Five camera cores in an aerial mapping camera must keep their angles to each other; this piece holds them all. Datum: underside of the camera's hood, z = 0, camera centre; mm.
- Cores: 48 × 48 × 26, each about 0.2 kg with lens. One looks down, four look out 45° below level along ±x and ±y.
- Down core: back at z = −2.5, M3 threads at (−17, −17) and (17, 17).
- Outer cores have M3 threads in one upright side, the anticlockwise one seen from above, 24 from the core's midplane. Distance outward and height: 62.3, −41.7 and 77.8, −26.2 for the x pair; 93.3, −28.7 and 108.8, −13.2 for the y pair.
- Hung by M4 screws at (±58, ±62), which go up through the hood's 4 mm deck into silicone dampers.
- Leads leave the cores' backs upward.
- Shell inside: x ±118, y ±136 down to z = −6; below that its four lens faces slope inward at 45°.
- Above z = 0 the hood is hollow in a cross along x and y, 83 wide at its foot and 26.5 high, with electronics in it from z = 11 up; beside the cross its underside is flat.
- Vibration in flight; 150 a year.

Bending a seat to 45° for each core would put the brake's angle error straight into the view direction. Here each outer core is held by its upright side instead. The flange is bent square, and two laser-cut holes in it give the 45°, but not closely enough alone: they are 3.4 mm for M3 screws 22 mm apart, so a core can turn by 0.4 / 22, or 1.0°, either way until the screws are tight. Each core must be held at 45° to the plate in a gauge while they are tightened. Any error of the bend still tips the view sideways, by 0.7 of that error, but it stays constant.

One sheet of 5052, 2.5 mm thick, does it all. This alloy takes the bends, whose inside radius equals the thickness. Four arms turn round the centre like a pinwheel, so each flange lies along one side of its core and none is in another's way. The flanges reach down 49 mm for the x pair and 36 mm for the y pair, with a corner cut off each.

The down core screws flat against the middle, where a 34 mm hole passes its leads. Each arm widens into a lug for an M4 screw from below, so every outer core hangs close to a support. Holes for the cores are 3.4 mm.

The part in FreeCAD (millimetres):

```python
"""Camera carrier. All five cores are screwed to it, so that their axes keep their angles"""

import math

import FreeCAD as App
import Part
from FreeCAD import Vector

CAMERA_STRETCH = 18
BOWL = [(-76, 54, 34), (-64, 64, 40), (-6, 122, 46), (0, 122.1, 46.1)]  # z, reach and half width of the four lens faces
SIDE_LENS_Z = -41
END_LENS_Z = -28
LENS_SEAT = 4
CORE = (48, 48, 26)
CORE_SIDE_TAPS = (18, -4)
CORE_BACK_TAPS = [(-17, -17), (17, 17)]
CARRIER_T, CARRIER_HUB, CARRIER_EYE, CARRIER_LUG = 2.5, 42, 34, 8  # it is bent to a radius of its thickness
CARRIER_FLANGES = [(52, 88, -49, 72, -33), (84, 116, -36, 103, -23)]  # side and end: from, to, foot, and the cut corner
DAMPERS = [(x, y) for x in (-58, 58) for y in (-62, 62)]

X, Y, Z = Vector(1, 0, 0), Vector(0, 1, 0), Vector(0, 0, 1)


def location(point, axis=Z, angle=0):
    return App.Placement(Vector(*point), App.Rotation(axis, angle))


def turned(point, angle):
    return tuple(App.Rotation(Z, angle).multVec(Vector(*point)))


def outline(corners):
    """A face through corners (x, y, z) or (x, y, z, radius)."""
    points = [Vector(*c[:3]) for c in corners]
    bends = []
    for k, (point, corner) in enumerate(zip(points, corners)):
        radius = corner[3] if len(corner) > 3 else 0
        if radius:
            back = (points[k - 1] - point).normalize()
            ahead = (points[(k + 1) % len(points)] - point).normalize()
            half = back.getAngle(ahead) / 2
            reach = radius / math.tan(half)
            middle = (back + ahead).normalize() * (radius / math.sin(half) - radius)
            bends.append([point + back * reach, point + middle, point + ahead * reach])
        else:
            bends.append([point])
    edges = []
    for bend, following in zip(bends, bends[1:] + bends[:1]):
        if len(bend) == 3:
            edges.append(Part.Arc(*bend).toShape())
        edges.append(Part.makeLine(bend[-1], following[0]))
    return Part.Face(Part.Wire(edges))


FACET = BOWL[2][1] - BOWL[2][0]  # the lens faces lean at 45 degrees
LENSES = [
    location((0, 0, 0), Z, angle) * location((FACET + stretch + z, 0, z), Y, 135)
    for angle, stretch, z in ((0, 0, SIDE_LENS_Z), (90, CAMERA_STRETCH, END_LENS_Z), (180, 0, SIDE_LENS_Z), (270, CAMERA_STRETCH, END_LENS_Z))
]
LENSES += [location((0, 0, -CARRIER_T - CORE[2] - LENS_SEAT), X, 180)]
CORE_SEATS = [lens * location((0, 0, -LENS_SEAT), X, 180) for lens in LENSES]
CORE_TAPS = [  # the mouths of a core's tapped holes, in one side and in its back
    [location((x, -CORE[1] / 2, CORE[2] / 2), X, 90) for x in CORE_SIDE_TAPS], [location((x, y, CORE[2])) for x, y in CORE_BACK_TAPS]
]
CORE_SCREWS = [seat * tap for k, seat in enumerate(CORE_SEATS) for tap in CORE_TAPS[k == 4]]


def carrier_plate():
    """Four arms like a pinwheel, each with a lug for its damper's screw, which comes from below."""
    edge, corners = CORE[1] / 2 + 2 * CARRIER_T, []
    for k in range(4):
        end, (u, v) = CARRIER_FLANGES[k % 2][1], DAMPERS[-1][::-1 if k % 2 else 1]
        arm = [
            (CARRIER_HUB, edge, 3), (end, edge, 0), (end, CARRIER_HUB, 3), (u + CARRIER_LUG, v + CARRIER_LUG, 6), (u - CARRIER_LUG, v + CARRIER_LUG, 6),
            (edge, CARRIER_HUB, 5)
        ]
        corners += [(*turned((x, y, 0), 90 * k), radius) for x, y, radius in arm]
    plate = outline(corners).extrude(Vector(0, 0, -CARRIER_T))
    holes = [Part.makeCylinder(CARRIER_EYE / 2, CARRIER_T, Vector(0, 0, -CARRIER_T))]
    holes += [Part.makeCylinder(2.25, CARRIER_T, Vector(x, y, -CARRIER_T)) for x, y in DAMPERS]
    return plate.cut(holes)


def carrier_flange(start, end, foot, cut_from, cut_to):
    side, t = CORE[1] / 2, CARRIER_T
    section = [(side + 3 * t, 0), (side, 0, 2 * t), (side, foot), (side + t, foot), (side + t, -t, t), (side + 3 * t, -t)]
    flange = outline([(start, *corner) for corner in section]).extrude(Vector(end - start, 0, 0))
    corner = outline([(cut_from, 0, foot), (end, 0, foot), (end, 0, cut_to)]).extrude(Vector(0, CORE[1], 0))
    return flange.cut(corner)


flanges = [carrier_flange(*CARRIER_FLANGES[k % 2]).rotated(Vector(0, 0, 0), Z, 90 * k) for k in range(4)]
carrier = carrier_plate().multiFuse(flanges).removeSplitter()
screw_holes = [Part.makeCylinder(1.7, CARRIER_T).transformed(screw.toMatrix()) for screw in CORE_SCREWS]
carrier = carrier.cut(screw_holes).removeSplitter()

result = carrier
Part.show(result)
```
